- Needed: 120 a year, two in each wafer robot, to hold a cable loom on the axis about which the robot turns.
- Datum: that axis, with z 0 at the face from which the bracket hangs.
- Mounting face: M3 threads at (±14.7, -14.7).
- Loom: about 6 across, to be held with its middle on the axis at z -40 by a cable tie.
- The loom runs 315 from one bracket to the next, and twists by 340° on the way. Its wires may rub on no edge.
- Electrical plugs point down at about y 10, so that side must stay free.
- One of the two sits in a tube of 62 bore round the axis.
- Load: only the loom's weight and pull; the whole rides up and down at 200 mm/s.

The loom needs a firm hold at one level, and nothing to chafe on above or below it. A folded strip of 1.52 sheet gives both. 5052 takes the tight bends, with an inside radius of one thickness.

The strip's upright face stands 3 from the axis, half the loom's thickness, so a tied loom lies on the axis. Two slots of 3 × 6, 9 apart, take the tie.

Only 20 of the height is straight, from z -50 to -30. Above, the strip leans back by 4 on its way to the flange; below, it flares away at 45° by 6. The wires leave the tie over smooth bends, and the cut lower edge is out of their reach.

All of it lies on the side away from the sockets. The strip is 38.3 wide, and its farthest corner is 27.1 from the axis, which leaves 3.9 in the tube.

The part in CadQuery (millimetres):

```python
"""Loom bracket. Hangs under an actuator, and holds the loom on its axis; above and below the tie it falls back, so that the twisting wires touch no edge."""

import math
import cadquery as cq


def pair(half, middle=0):
    return (middle - half, middle + half)


def polar(radius, angle):
    return (radius * math.cos(math.radians(angle)), radius * math.sin(math.radians(angle)))


SHEET = 1.52
CLEAR = {2: 2.4, 3: 3.4, 4: 4.5, 5: 5.5, 6: 6.6, 8: 9, 12: 13.5}
BRACKET_OFF = 3
BRACKET_TIE = 40
BRACKET_FLARE = 6
BRACKET_BACK = 4
TIE_SLOT, TIE_SLOTS = (6, 3), pair(4.5)
BRACKET_SCREWS = [polar(20.75, angle) for angle in (225, 315)]


def sheet_sides(points, thickness):
    """Both sides of a bent sheet. The metal lies left of the path."""
    spots = [cq.Vector(*p) for p in points]
    lefts = [cq.Vector(a.y - b.y, b.x - a.x).normalized() for a, b in zip(spots, spots[1:])]
    far = []
    for here, before, after in zip(spots, lefts[:1] + lefts, lefts + lefts[-1:]):
        there = here + (before + after) * (thickness / (1 + before.dot(after)))
        far.append((there.x, there.y))
    return points, far


half, (low, high) = BRACKET_SCREWS[1][0] + 4.5, pair(10, -BRACKET_TIE)
near, far = sheet_sides(
    [
        (-BRACKET_OFF - BRACKET_FLARE, low - BRACKET_FLARE),
        (-BRACKET_OFF, low),
        (-BRACKET_OFF, high),
        (-BRACKET_OFF - BRACKET_BACK, 0),
        (-half, 0),
    ],
    SHEET,
)
bracket = cq.Workplane("YZ").polyline(near + far[::-1]).close().extrude(half, both=True)

# Every bend has an inside radius of one thickness
for side, radius in ((near, 2 * SHEET), (far, SHEET)):
    for y, z in side[1:-1]:
        bracket = bracket.edges(cq.selectors.NearestToPointSelector((0, y, z))).fillet(radius)

bracket = (
    bracket.copyWorkplane(cq.Workplane("XY"))
    .pushPoints(BRACKET_SCREWS)
    .hole(CLEAR[3], SHEET)
)

tie_slot = cq.Sketch().rect(TIE_SLOT[1], TIE_SLOT[0]).vertices().fillet(1)
bracket = (
    bracket.copyWorkplane(cq.Workplane("XZ", origin=(0, -BRACKET_OFF, -BRACKET_TIE)))
    .pushPoints([(x, 0) for x in TIE_SLOTS])
    .placeSketch(tie_slot)
    .cutBlind(SHEET)
)

result = bracket
```
